Floor of a therapy machine's drive head. Datum: column axis, floor underside; arm towards −x.

- Below, column flange (x −66 to 59): M5 at (−10,±40), (48,±50); cable bush 20 at (12,33).
- Gear case on top: M5 at (−83,±23), (−10,±23), and through the flange at (−58,±17). It brings 120 N m.
- Motor bracket: M4 (40,±20). Board posts: M3 (77,±40), (187,±40). Sensor bracket: M4 (−14,57), (0,57). Earth: M4 (82,68).
- Cover: M4 (60,±71.9), (196,±71.9); inside walls y ±79.8, x −96.6 and 233, corners bevelled 20; between the arms its front wall ends 8 up, inside at x −106.
- Hand-control socket, M16: seat facing +x at (228,20), 35 up. Its holder, from below: M4 (216,−53), (216,−31).
- Two 6 mm arms swing through at y ±46.5, back to x −56; gaps under 8. Their cross bar sweeps radius 115 about (−48,0), 71 up; keep 25 clear.

Indoors, 200 yearly.

Nearly everything bolts to one plane, so this is a single laser-cut sheet with one tab bent up for the socket. I use 4 mm S235, zinc plated because it is also the earth.

The thickness comes from the screws. Gear case and motor bracket are held from below, and the column's flange lies against that face, so the heads must be flush. An M5 countersink is about 3 mm deep. Four millimetres also holds the M4 threads. The two screws through the flange go straight into the gear case, so the sheet doesn't carry the 120 N m alone.

The arms get slots 7.8 mm wide, open at the front and ending at x −50. The front edge stops at x −100, which is 88 mm from the swing axis and leaves 27 to the bar. The tab is 30 wide and 50 high, with 4 mm of relief each side so that it bends cleanly.

The model, in CadQuery:

```python
"""Chassis."""

import math
import cadquery as cq

WALL = 3
LUG_OUT = 8
HEAD_FLOOR = 815
HEAD_BOLTS = [(x, side * y) for x, y in ((-10, 40), (48, 50)) for side in (-1, 1)]
FLANGE_SCREWS = [(-58, side * 17) for side in (-1, 1)]  # from below, through flange and chassis into the gear case
CABLE_WAY, CABLE_WAY_D = (12, 33), 20
PIVOT_X, PIVOT_Z = -48, 886
HEAD_HALF, HEAD_DRAFT = 83, 2  # the walls lean, to leave their tool
SLOT_Y, SLOT_W = 46.5, 7.8  # under 8, to keep fingers out: IEC 60601-1 table 20
CHASSIS_SLOT_END = -50
CHASSIS_SLOT_R = 3
NOSE_R = 88
NOSE_X = PIVOT_X - round(math.sqrt(NOSE_R**2 - (PIVOT_Z - HEAD_FLOOR) ** 2))  # leaves less than 8 open to the cover's front wall, which ends 8 up between the arms
JACK_Y = 20
JACK_UP = 35
JACK_X = 228
JACK_HOLE = 16.3
JACK_TAB_W, JACK_TAB_H, JACK_ROOT, JACK_RELIEF = 30, 50, 216, 4
SHELL_LUGS_X = (60, 196)
CHASSIS_T = 4
CHASSIS_HALF = [
    (NOSE_X, 35),
    (-95, 40.5),
    (-95, SLOT_Y - SLOT_W / 2),
    (CHASSIS_SLOT_END, SLOT_Y - SLOT_W / 2),
    (CHASSIS_SLOT_END, SLOT_Y + SLOT_W / 2),
    (-95, SLOT_Y + SLOT_W / 2),
    (-95, 59),
    (-75, 79),
    (213, 79),
    (232.5, 59),
]
BOARD_X = 132
BOARD_HOLES = [(x, y) for x in (-55, 55) for y in (-40, 40)]
HEAD_EARTH = (82, 68)
CASE_FEET = [(x, y) for x in (-35, 38) for y in (-23, 23)]  # the rear pair lies beside the head's bolts
MOTOR_X = 44
MOTOR_PLATE_T = 8
MOTOR_PLATE_FEET = 40
SENSOR_SCREWS = [(-14, 57), (0, 57)]
CONTROL_Y = -42
HOLDER_SCREWS = [(216, CONTROL_Y + side * 11) for side in (-1, 1)]
CLEARANCE = {2: 2.4, 3: 3.4, 4: 4.5, 5: 5.5, 6: 6.6, 8: 9}
SINK = 2.24  # ISO 10642 head, in diameters
SIDES = (-1, 1)


def tan(angle):
    return math.tan(math.radians(angle))


def mirrored(half):
    """An outline's corners from those of its +y half."""
    return half + [(x, -y) for x, y in half[::-1]]


SHELL_SCREWS = [(x, side * (HEAD_HALF - WALL - CHASSIS_T * tan(HEAD_DRAFT) - LUG_OUT)) for x in SHELL_LUGS_X for side in SIDES]
MOTOR_FEET = [(MOTOR_X - MOTOR_PLATE_T / 2, side * MOTOR_PLATE_FEET / 2) for side in SIDES]
CASE_BOLTS = [(PIVOT_X + x, y) for x, y in CASE_FEET]
STANDOFFS = [(BOARD_X + x, y) for x, y in BOARD_HOLES]


def chassis_floor():
    """The flat of the chassis, open behind where its tab leaves."""
    relief = cq.Workplane("XY", origin=(JACK_ROOT, JACK_Y, 0)).box(
        20, JACK_TAB_W + 2 * JACK_RELIEF, CHASSIS_T, centered=(False, True, False)
    )
    floor = (
        cq.Workplane("XY")
        .polyline(mirrored(CHASSIS_HALF))
        .close()
        .extrude(CHASSIS_T)
        .edges("|Z")
        .edges(cq.selectors.BoxSelector((CHASSIS_SLOT_END - 1, -60, -1), (CHASSIS_SLOT_END + 1, 60, CHASSIS_T + 1)))
        .fillet(CHASSIS_SLOT_R)
        .cut(relief)
    )
    for places, d in (
        ([CABLE_WAY], CABLE_WAY_D),
        (HEAD_BOLTS + FLANGE_SCREWS, CLEARANCE[5]),
        (SHELL_SCREWS, CLEARANCE[4]),
        (STANDOFFS, CLEARANCE[3]),
        (SENSOR_SCREWS + HOLDER_SCREWS + [HEAD_EARTH], 4),  # M4
    ):
        floor = floor.faces(">Z").workplane(origin=(0, 0, 0)).pushPoints(places).hole(d)
    return floor


def jack_tab():
    """The upright tab that holds the jack, with its bend."""
    inside = JACK_X - CHASSIS_T
    return (
        cq.Workplane("XZ", origin=(0, JACK_Y, 0))
        .polyline([
            (JACK_ROOT, 0),
            (JACK_X, 0),
            (JACK_X, JACK_TAB_H),
            (inside, JACK_TAB_H),
            (inside, CHASSIS_T),
            (JACK_ROOT, CHASSIS_T),
        ])
        .close()
        .extrude(JACK_TAB_W / 2, both=True)
        .edges(cq.selectors.NearestToPointSelector((JACK_X, JACK_Y, 0)))
        .fillet(2 * CHASSIS_T)
        .edges(cq.selectors.NearestToPointSelector((inside, JACK_Y, CHASSIS_T)))
        .fillet(CHASSIS_T)
        .faces(">X")
        .workplane(origin=(JACK_X, JACK_Y, JACK_UP))
        .hole(JACK_HOLE)
    )


chassis = chassis_floor().union(jack_tab())
for places, d in ((CASE_BOLTS, 5), (MOTOR_FEET, 4)):
    chassis = (
        chassis.faces("<Z")
        .workplane(origin=(0, 0, 0))
        .pushPoints(places)
        .cskHole(CLEARANCE[d], d * SINK, 90)
    )

result = chassis
```
